The palm of a prosthetic hand is a rigid nylon shell, too slippery to hold a bottle. This part is its gripping surface.

Heights z count from the wrist joint toward the fingers; y points to the back of the hand.
- The shell's outside measures about 79 × 25 mm at z = 38 and 86 × 24 mm at z = 64, with a shallow hollow across the palm. The part is bonded to it.
- It starts above the wrist plate, whose rim ends at z = 2.
- The back cover begins at y = 5.2 on both sides.
- In front, its upper edge must leave the finger roots free: no higher than z = 78.
- Its sides end under the knuckle block, which carries the fingers. The block's underside is at z = 80.5 on the thumb's side and slopes down to z = 70.5 on the little finger's.
- The thumb's flexible cover, 1.3 mm thick at its edge, is bonded on top of it around the thumb's opening.
- Power grip of 75 N; closed fingertips touch it.
- At most 2 mm thick.
- Sweat, skin grease, 0 to 40 °C; 300 a year.

Grip on a curved, greasy surface calls for a soft skin that resists oil. That is NBR at 40 Shore A, compression moulded to the shell's form; a flat sheet would wrinkle on the double curve.

The skin is 1.5 mm thick. Across the front run ten round grooves at 4.4 mm pitch, and seven more at 5.2 mm on the thumb's side. They give edges that hold an object. At 0.85 mm deep they leave 0.65 mm of rubber, and they run out to nothing at their ends.

In front the upper edge is an arch, highest at 77.6 mm, clear of the finger roots. The sides end at y = 4.8, which leaves a 0.4 mm joint to the back cover.

Round the thumb the rubber reaches 0.6 mm further in than the thumb cover's wall, so the whole 1.3 mm edge has something to bond to. The open back lets the moulding peel off its core.

The model, in CadQuery:

```python
"""Palm facing."""

import math
import cadquery as cq

Z = cq.Vector(0, 0, 1)
SIDES = (1, -1)

# name, knuckle, fan, toe; toe turns the plane in which it closes toward the little finger
FINGERS = [
    ("index", (27.8, 3, 93), 0, 4.5),
    ("middle", (7.7, 4, 92.5), 2, 0),
    ("ring", (-13.7, 3.5, 90.5), 5, 0),
    ("little", (-35.5, 2, 84.5), 8, 0),
]
FORK_SEAT = 5.5
SWING_AT = (15, -25.5)
SWING_POSE = 22
THUMB_LEAN = 35.5
THUMB_PIVOT = (21, 20)
BOOT_WALL = 1.3
PALM = [
    (2.1, -26.3, 26, -25.5, 25.5, 2, 2, 0, 0, 0),
    (11, -32.7, 31.5, -25, 24.5, 3, 2.6, 0, 0, 0),
    (20, -37, 35, -24.3, 23.5, 4.4, 3.2, 0.5, 0, 0),
    (38, -41.9, 40, -23, 22.3, 5.6, 3.8, 2.2, 0, 0.6),
    (55, -46, 42, -22.3, 21, 6, 4, 3, 0, 1.75),
    (64, -47, 42.4, -22, 20.4, 6, 4.2, 3, 0, 1.85),
    (82, -45.5, 41.8, -22, 19.3, 6.5, 4.6, 3, 0, 2.2),
]
BOOT = [
    (-30, -12, 1, -23, -12.5, 2.4, 2.4, 0, 0),
    (-26.5, -13, 10.5, -26.5, -7.2, 2.4, 2.4, 0, 0.15),
    (-22, -13.5, 13, -28.5, -1, 2.5, 2.4, 0, 0.22),
    (-14, -15, 14.5, -32, 7.4, 2.6, 2.5, 0, 0.3),
    (-4, -16, 16, -36, 11.6, 2.6, 2.7, 0, 0.33),
    (8, -16.5, 16, -38, 12.7, 2.6, 2.7, 0, 0.3),
    (17, -16, 15, -34, 12.7, 2.6, 2.4, 0, 0.2),
    (25, -14, 13.6, -25, 12.8, 2.6, 2.4, 0, 0.08),
    (32, -12.2, 12.2, -18, 13.7, 2.7, 2.4, 0, 0),
    (37.5, -11.7, 11.7, -16, 13.5, 2.7, 2.4, 0, 0),
    (47, -11.7, 11.7, -16, 13.5, 2.7, 2.4, 0, 0),
]
BOOT_CUFF = 37.5  # the boot, which is the thumb's flexible cover, ends here
BOOT_FOLDS = (-12, 33, 6, 1.5)  # from, to, number, height
SEAM_Y = 5
FACING_T = 1.5
CUFF_TOP, CUFF_X, CUFF_R, CUFF_Y = 77.6, 25, 290, -8  # the arched upper edge of the palm
RIB_PITCH, RIB_R, RIB_DEPTH = 4.4, 1.6, 0.85
RIB_ENDS = [40, 40, 40, 40, 28, 26, 24, 24, 22, 22]  # where each groove runs out, in 48ths of the way across the front
SIDE_RIB_PITCH, SIDE_RIB_STARTS = 5.2, [43, 43, 43, 43, 44, 45, 45]
BLOCK_T = 7
BLOCK_SEAT = 8.7


def turned(point, angle):
    c, s = math.cos(math.radians(angle)), math.sin(math.radians(angle))
    return point[0] * c - point[1] * s, point[0] * s + point[1] * c


def placed(point, axis, angle):
    return cq.Location(cq.Vector(*point), cq.Vector(*axis), angle)


KNUCKLES = [placed(knuckle, (0, 1, 0), -fan) * placed((0, 0, 0), (0, 0, 1), -toe) for _, knuckle, fan, toe in FINGERS]
BRACKET = placed(SWING_AT, (0, 0, 1), -90 - SWING_POSE)
THUMB = BRACKET * placed((0, *THUMB_PIVOT), (1, 0, 0), -THUMB_LEAN)


def outline(plane, *corners):
    """A closed wire through corners (u, v) or (u, v, radius), the first of them sharp."""
    points = [cq.Vector(*c[:2]) for c in corners]
    wire = plane.moveTo(points[0].x, points[0].y)
    for k, p in enumerate(points[1:], 1):
        r = sum(corners[k][2:])
        if not r:
            wire = wire.lineTo(p.x, p.y)
            continue
        a, b = (points[k - 1] - p).normalized(), (points[(k + 1) % len(points)] - p).normalized()
        half = a.getAngle(b) / 2
        reach = r / math.tan(half)
        start, end = p + a * reach, p + b * reach
        middle = p + (a + b).normalized() * (r / math.sin(half) - r)
        wire = wire.lineTo(start.x, start.y).threePointArc((middle.x, middle.y), (end.x, end.y))
    return wire.close()


def point_of(place, *xyz):
    return (place * cq.Location(cq.Vector(*xyz))).toTuple()[0]


def running(lengths):
    """The running total of the lengths, from 0."""
    totals = [0]
    for length in lengths:
        totals.append(totals[-1] + length)
    return totals


def span(marks, s):
    """The number of the last mark that s has reached."""
    return sum(mark <= s for mark in marks) - 1


def rim(row):
    """The four quarters of a row's outline as close points, from +x round the back."""
    z, x0, x1, y0, y1, front, back, hollow, skew, ease = row
    quarters = []
    for q in range(4):
        n, points = (back, back, front, front - ease)[q], []
        for k in range(61):
            c, s = turned((1, 0), 90 * q + 1.5 * k)
            r = (abs(c) ** n + abs(s) ** n) ** (-1 / n)
            dip = hollow * math.cos(r * c * math.pi / 2) ** 2 * (q > 1)
            y = (y0 + y1 + (y1 - y0) * r * s) / 2 + dip
            points.append(cq.Vector((x0 + x1 + (x1 - x0) * r * c) / 2 + skew * y, y, z))
        quarters.append(points)
    return quarters


def spaced(points, count):
    run = running((b - a).Length for a, b in zip(points, points[1:]))
    spots = [(span(run, s := run[-1] * k / count), s) for k in range(count)]
    return [points[i] + (points[i + 1] - points[i]) * ((s - run[i]) / (run[i + 1] - run[i])) for i, s in spots]


def section(row, count):
    points = [p for quarter in rim(row) for p in spaced(quarter, count)]
    spline = cq.Edge.makeSpline(points[2:] + points[:2], periodic=True, parameters=list(range(len(points) + 1)))
    return cq.Wire.assembleEdges([spline])


def between(rows, marks, s):
    """The row at s, on curves that pass through the given rows and never overshoot them."""
    rates = [[(v - u) / (q - p) for u, v in zip(a, b)] for a, b, p, q in zip(rows, rows[1:], marks, marks[1:])]
    slopes = [rates[0], *([2 * p * q / (p + q) if p * q > 0 else 0 for p, q in zip(a, b)] for a, b in zip(rates, rates[1:])), rates[-1]]
    k = min(max(span(marks, s), 0), len(rows) - 2)
    h = marks[k + 1] - marks[k]
    t = (s - marks[k]) / h
    return [(1 + 2 * t) * (1 - t) ** 2 * a + t * (1 - t) ** 2 * h * p + t * t * (3 - 2 * t) * b + t * t * (t - 1) * h * q
            for a, b, p, q in zip(rows[k], rows[k + 1], slopes[k], slopes[k + 1])]


def body(rows, wall=0.0, folds=None, count=4, steps=16):
    """A smooth solid along z. With wall: the room inside it, which runs 1 past each open end."""
    rows = [[*r, *[0] * (10 - len(r))] for r in rows]
    if wall:
        near = [(rows[max(k - 1, 0)], rows[min(k + 1, len(rows) - 1)]) for k in range(len(rows))]
        rows = [[r[0], *(r[i] - (-1) ** i * wall * math.hypot(1, (b[i] - a[i]) / (b[0] - a[0])) for i in range(1, 5)), *r[5:]]
                for r, (a, b) in zip(rows, near)]
    marks = running(math.hypot(b[0] - a[0], max(abs(b[i] - a[i]) for i in range(1, 5))) for a, b in zip(rows, rows[1:]))
    start, end = -bool(wall), marks[-1] + bool(wall)
    even = [between(rows, marks, start + (end - start) * k / steps) for k in range(steps + 1)]
    for row in even:
        if folds and folds[0] < row[0] < folds[1]:
            swell = folds[3] * math.sin(math.pi * folds[2] * (row[0] - folds[0]) / (folds[1] - folds[0])) ** 2
            row[1:5] = row[1] - swell, row[2] + swell, row[3] - swell, row[4] + swell / 2.5
    return cq.Solid.makeLoft([section(row, count) for row in even])


def palm_skin(wall=0.0):
    return body(PALM, wall, count=10, steps=14)


def boot_skin(wall=0.0):
    above = cq.Workplane("XY", origin=(0, 0, BOOT_CUFF)).rect(120, 120).extrude(30)
    return cq.Workplane(obj=body(BOOT, wall, folds=BOOT_FOLDS, count=5, steps=62)).cut(above)


def block_edge(depth):
    """Lower edge of the knuckle block from left to right: a fanned seat for each finger, and ramps between them."""
    corners = []
    for place in KNUCKLES[::-1]:
        for way in (-1, 1):
            x, _, z = point_of(place, way * BLOCK_SEAT - 1.2 * (way == -1), 0, -depth)
            corners.append((x, z, 3.2 if way == -1 else 1))
    left = point_of(KNUCKLES[-1], -16, 0, -depth)
    return [(left[0], left[2]), *corners[1:-1], (48, corners[-1][1])]


def cuff(x):
    return CUFF_TOP - (x - CUFF_X) ** 2 / (2 * CUFF_R)


def palm_groove(drop, stations):
    """A round groove below the palm's upper edge that runs out at both ends."""
    def on_skin(k, z):
        quarters = rim(between(PALM, [r[0] for r in PALM], z))
        return [p for q in (2, 3, 0) for p in spaced(quarters[q], 24)][k - 1:k + 2]

    spots = [on_skin(k, cuff(on_skin(k, CUFF_TOP - drop)[1].x) - drop) for k in stations]
    sections = []
    for k, (a, p, b) in enumerate(spots):
        out = (b - a).cross(Z).normalized()
        floor = p - out * (RIB_DEPTH if 0 < k < len(spots) - 1 else -0.4)
        lips = [floor + out * RIB_R + Z * (s * RIB_R) for s in SIDES]
        sections.append(cq.Wire.assembleEdges([cq.Edge.makeSpline([lips[0], floor, lips[1]]), cq.Edge.makeLine(lips[1], lips[0])]))
    return cq.Solid.makeLoft(sections)


grooves = [palm_groove(RIB_PITCH * k, range(4, end + 1, 2)) for k, end in enumerate(RIB_ENDS, 1)]
side_grooves = [palm_groove(SIDE_RIB_PITCH * k, range(start, 50)) for k, start in enumerate(SIDE_RIB_STARTS, 1)]

# The skin is trimmed at the seam, under the knuckles, along the cuff and inside the boot.
behind_seam = cq.Workplane("XY").box(120, 40 - (SEAM_Y - 0.2), 100, centered=False).translate((-60, SEAM_Y - 0.2, -5))
knuckle_block = outline(
    cq.Workplane("XZ", origin=(0, -30, 0)), *block_edge(FORK_SEAT + BLOCK_T), (48, 95), (-55, 95)
).extrude(-60)
above_cuff = (
    cq.Workplane("XZ", origin=(0, -30, 0))
    .moveTo(-55, cuff(-55))
    .threePointArc((0, cuff(0)), (50, cuff(50)))
    .lineTo(50, 95)
    .lineTo(-55, 95)
    .close()
    .extrude(-(CUFF_Y + 30))
)
boot_room = cq.Workplane(obj=boot_skin(BOOT_WALL + 0.6).val().moved(THUMB))

result = (
    cq.Workplane(obj=palm_skin().cut(*grooves).cut(*side_grooves))
    .cut(cq.Workplane(obj=palm_skin(FACING_T)))
    .cut(behind_seam)
    .cut(knuckle_block)
    .cut(above_cuff)
    .cut(boot_room)
)
```
